Each door of a control cabinet is a steel pan with a 2 mm skin, 511 mm wide and 1272 mm high. Three stiffeners across its inner face keep the skin from bowing and drumming, so that it stays flat against the gasket.

- Lies level on the skin's flat inner face, its middle 240 mm from the hinge axis.
- Along the door it may use the space from 31 mm (gasket) to 418 mm (latch nut) from the hinge axis.
- Wires behind the door leave 20 mm of depth from the skin.
- An earth stud's nut begins 53 mm above the middle of the lowest stiffener.
- It must hold to the skin without holes in it.
- Closed cabinet, up to 40 °C.
- Six per cabinet, 900 a year.

A hat section gives a thin skin much stiffness for little depth. This one is 14 mm high, inside the 20 mm allowed, with a 36 mm crown and 70 mm over the brims. Crown and brims are about 52 mm² each and 12.5 mm apart, so they give 2 × 52 × 6.25² = 4060 mm⁴. The same width of bare skin has 70 × 2³ / 12 = 47 mm⁴.

It is laser cut from 1.5 mm DC01 and folded with four bends. The brims stand 17 mm out on each side, wide enough for spot welds, which need no hole in the door. It is then coated together with the door.

With its middle 240 mm from the hinge, the latch nut limits it to 2 × 178 = 356 mm. At 340 mm long it keeps 8 mm from the nut, and 39 mm from the gasket at the other end.

The part in CadQuery (millimetres):

```python
"""Door stiffener."""

import cadquery as cq

CASE_SHEET = 1.5
STIFFENER_L = 340
STIFFENER_HAT = (70, 36, 14)


def hat(brim, crown, h, t, length):
    """A hat of sheet on its brim: widths and height outside. Inside bend radius t."""
    a, b = brim / 2, crown / 2
    outline = [
        (a, t), (b, t), (b, h), (-b, h), (-b, t), (-a, t),
        (-a, 0), (-b + t, 0), (-b + t, h - t), (b - t, h - t), (b - t, 0), (a, 0),
    ]
    return (
        cq.Workplane("YZ")
        .polyline(outline)
        .close()
        .extrude(length / 2, both=True)
        # inside of the bends
        .edges("|X exc (<Y or >Y or <Z or >Z)")
        .fillet(t)
        # outside of the bends
        .edges("(|X and (<Z or >Z)) exc (<Y or >Y)")
        .fillet(2 * t)
    )


result = hat(*STIFFENER_HAT, CASE_SHEET, STIFFENER_L)
```
